An operator stands at the console of a welding cell, and this part forms its top, its sloping panel and its desk. It fits between two side sheets 771 mm apart. Measured from the console's foot and from the tilt axis (towards the rear is plus), it must join the back sheet's top edge at 365 and 1,220 high, and the front panel's at -140 and 750 high. On the slope go a 12-inch touch panel (front 310 x 200 with a 270 x 160 screen, body 272 x 162, screws 292 x 182), a monitor (450 x 290, its case 34 mm off the slope) on a 100 mm square of M4 screws with its cables through the middle, and a stop and a reset button for 22 mm holes. People lean on the desk. Grinding dust settles everywhere. Sixty a year.

Dust gets in at seams, so top, slope, desk, front lip and underside are one sheet with four bends, welded only where it meets its neighbours. DC01 bends cleanly, and at 2 mm the bends themselves stiffen the desk: it is 322 deep, with a bend along both long edges and a 95 mm lip below the front one. It falls 25 mm toward the operator.

The slope is 365 mm long and stands at about 63° to the horizontal. The touch panel sits right of the middle in a 274 x 164 window, which leaves 1 mm round its body. The monitor sits to the left, with a 22.5 mm cable hole between its four screws. Half their widths add up to 225 + 155 = 380. With both centres 170 mm from the middle, 340 apart, the monitor would hang over the panel's left 40 mm, 20 mm of it screen. So the panel's centre is 215 mm right of the middle, 385 from the monitor's; the panel clears the monitor by 5 mm and ends 15.5 mm inside the hood's edge. Stop and reset go under the touch panel, near the desk and the right hand.

All openings are laser-cut in the flat, before bending. At 60 a year a press tool would not pay. The hood is powder-coated with the cabinet.

CAD program (CadQuery, mm):

```python
"""Console hood."""

import cadquery as cq

CLEAR = {3: 3.4, 4: 4.5, 5: 5.5, 6: 6.6, 8: 9, 10: 11, 12: 13.5, 16: 17.5}
SHEET = 2
CONSOLE_W = 775
CONSOLE = [(-245, 0), (365, 0), (365, 1222), (229, 1222), (66, 895), (-255, 870), (-255, 775), (-140, 750), (-140, 55), (-245, 35)]
PANEL = (310, 200)
PANEL_AT = (215, 180)  # 5 clear of the monitor
MONITOR_AT = (-170, 200)
BUTTON_AT = (215, 42)
RESET_AT = (150, 42)


def corners(span_x, span_y, at=(0, 0)):
    return [(at[0] + i * span_x / 2, at[1] + j * span_y / 2) for i in (-1, 1) for j in (-1, 1)]


def folded(path, width, t=SHEET):
    """A bent sheet that lies to the left of the path (x, z), centred on y = 0."""
    line = [cq.Vector(*p) for p in path]
    left = [cq.Vector(a.y - b.y, b.x - a.x).normalized() for a, b in zip(line, line[1:])]
    near, far, bends = [], [], []
    for k, point in enumerate(line):
        a, b = left[max(k - 1, 0)], left[min(k, len(left) - 1)]
        inner, turn = point + (a + b) * (t / (1 + a.dot(b))), a.cross(b).z
        near.append((point.x, point.y))
        far.append((inner.x, inner.y))
        if abs(turn) > 1e-6:
            bends.append((near[-1], 2 * t if turn > 0 else t))
            bends.append((far[-1], t if turn > 0 else 2 * t))

    sheet = cq.Workplane("XZ").polyline(near + far[::-1]).close().extrude(width / 2, both=True)
    for (x, z), radius in bends:
        sheet = sheet.edges("|Y").edges(cq.selectors.NearestToPointSelector((x, 0, z))).fillet(radius)
    return sheet


def drill(d, points):
    return cq.Workplane(SLOPE).pushPoints(points).circle(d / 2).extrude(-SHEET)


CONSOLE_INSIDE = CONSOLE_W - 2 * SHEET
HOOD_PATH = [*CONSOLE[2:7], tuple(b + (a - b) * 0.01 for a, b in zip(CONSOLE[6], CONSOLE[7]))]
SLOPE_UP = cq.Vector(CONSOLE[3][0] - CONSOLE[4][0], 0, CONSOLE[3][1] - CONSOLE[4][1]).normalized()
SLOPE = cq.Plane(origin=(CONSOLE[4][0], 0, CONSOLE[4][1]), xDir=(0, -1, 0), normal=(-SLOPE_UP.z, 0, SLOPE_UP.x))
PANEL_SCREWS, MONITOR_SCREWS = corners(PANEL[0] - 18, PANEL[1] - 18, PANEL_AT), corners(100, 100, MONITOR_AT)  # VESA 100

window = (
    cq.Sketch()
    .push([PANEL_AT])
    .rect(PANEL[0] - 36, PANEL[1] - 36)
    .reset()
    .vertices()
    .fillet(3)
    .reset()
)

hood = (
    folded(HOOD_PATH, CONSOLE_INSIDE)
    .cut(cq.Workplane(SLOPE).placeSketch(window).extrude(-SHEET))
    .cut(drill(CLEAR[4], PANEL_SCREWS + MONITOR_SCREWS))
    .cut(drill(22.5, [BUTTON_AT, RESET_AT, MONITOR_AT]))
)

result = hood
```
